Until its first use, a fibre transceiver's two optical ports must be kept free of dust, and a technician then pulls the protection out by hand. The ports are nominally 4.69 mm square, 4.87 at the mouth, with axes 6.25 apart, and in each a steel sleeve of 2.9 diameter begins 9.9 behind the front face; the fibre end inside it must not be touched. Beside the ports, nibs and wire legs stand up to 1.1 in front of that face, from 5.6 outward on both sides of the middle. It has to stay in through shipping and come out without marking the sleeves. Production takes 500,000 a year.

A soft piece can seal the sleeves and hold by stretch alone, so I mould it in black EPDM, parted on its middle plane with one slide for the two bores.

Two prongs, 4.5 square and 12 long, enter the ports. Each has a 2.5 bore that goes 2.1 over the 2.9 sleeve; its countersink takes up the first 0.6 of that, so the bore is stretched in full for about 1.5 of length. The bore is 5 deep, so its bottom stays 2.9 short of the sleeve's end and nothing touches the fibre. A countersink leads the sleeve in.

In front, a neck 10.8 wide and 1.2 long passes between the nibs and keeps the grip just clear of them. The grip is 10 long and 6.2 high. It narrows to a waist and flares again to 14.6, so that fingers have an edge to pull on.

The part in FreeCAD (millimetres):

```python
"""Dust plug, as it sits in the ports.

x runs from the ports' front face inward, y from the middle, z from 3.9 below the ports' axes.
"""

import math

import FreeCAD as App
import Part
from FreeCAD import Vector

PORT_PITCH = 6.25
AXIS_Z = 3.9
PORT_Y = (PORT_PITCH / 2, -PORT_PITCH / 2)  # transmit, receive
PLUG_SHOULDER, PLUG_WAIST, PLUG_FLARE = (-2.6, 6.7), (-6.3, 4.7), (-10.1, 7.3)
PLUG_END, PLUG_H, PLUG_NECK, PLUG_NECK_W = -11.2, 6.2, -1.2, 10.8
PRONG, PRONG_L, PRONG_BORE, PRONG_BORE_L = 4.5, 12, 2.5, 5  # grips the LC sleeves


def bar(x, y, length, width, height, radius):
    """Bar along x, centred on y and AXIS_Z, with its long edges rounded."""
    box = Part.makeBox(
        length, width, height, Vector(x, y - width / 2, AXIS_Z - height / 2)
    )
    return box.makeFillet(radius, [e for e in box.Edges if e.BoundBox.XLength > 0.1])


z = AXIS_Z - PLUG_H / 2
neck_l = Vector(PLUG_NECK, PLUG_SHOULDER[1], z)
shoulder_l = Vector(*PLUG_SHOULDER, z)
waist_l = Vector(*PLUG_WAIST, z)
flare_l = Vector(*PLUG_FLARE, z)
end_l = Vector(PLUG_END, PLUG_FLARE[1], z)
neck_r, shoulder_r, waist_r, flare_r, end_r = [
    Vector(p.x, -p.y, z) for p in (neck_l, shoulder_l, waist_l, flare_l, end_l)
]
outline = Part.Wire(
    [
        Part.LineSegment(neck_l, shoulder_l).toShape(),
        Part.Arc(shoulder_l, waist_l, flare_l).toShape(),
        Part.LineSegment(flare_l, end_l).toShape(),
        Part.LineSegment(end_l, end_r).toShape(),
        Part.LineSegment(end_r, flare_r).toShape(),
        Part.Arc(flare_r, waist_r, shoulder_r).toShape(),
        Part.LineSegment(shoulder_r, neck_r).toShape(),
        Part.LineSegment(neck_r, neck_l).toShape(),
    ]
)
grip = Part.Face(outline).extrude(Vector(0, 0, PLUG_H))
grip = grip.makeFillet(0.4, grip.Edges)

neck = bar(PLUG_NECK, 0, -PLUG_NECK, PLUG_NECK_W, PLUG_H - 0.8, 0.4)

prongs = []
bores = []
for y in PORT_Y:
    prong = bar(0, y, PRONG_L, PRONG, PRONG, 0.5)
    tip = [e for e in prong.Edges if e.CenterOfMass.x > PRONG_L - 0.01]
    prongs.append(prong.makeChamfer(0.25, tip))

    # bore with a 60 degree countersink
    mouth = Vector(PRONG_L, y, AXIS_Z)
    inward = Vector(-1, 0, 0)
    csk_r = (PRONG_BORE + 0.7) / 2
    csk_h = csk_r / math.tan(math.radians(60 / 2))
    bores.append(Part.makeCylinder(PRONG_BORE / 2, PRONG_BORE_L, mouth, inward))
    bores.append(Part.makeCone(csk_r, 0, csk_h, mouth, inward))

result = grip.fuse(neck).removeSplitter()
for prong in prongs:
    result = result.fuse(prong)
for bore in bores:
    result = result.cut(bore)
result = result.removeSplitter()
Part.show(result)
```
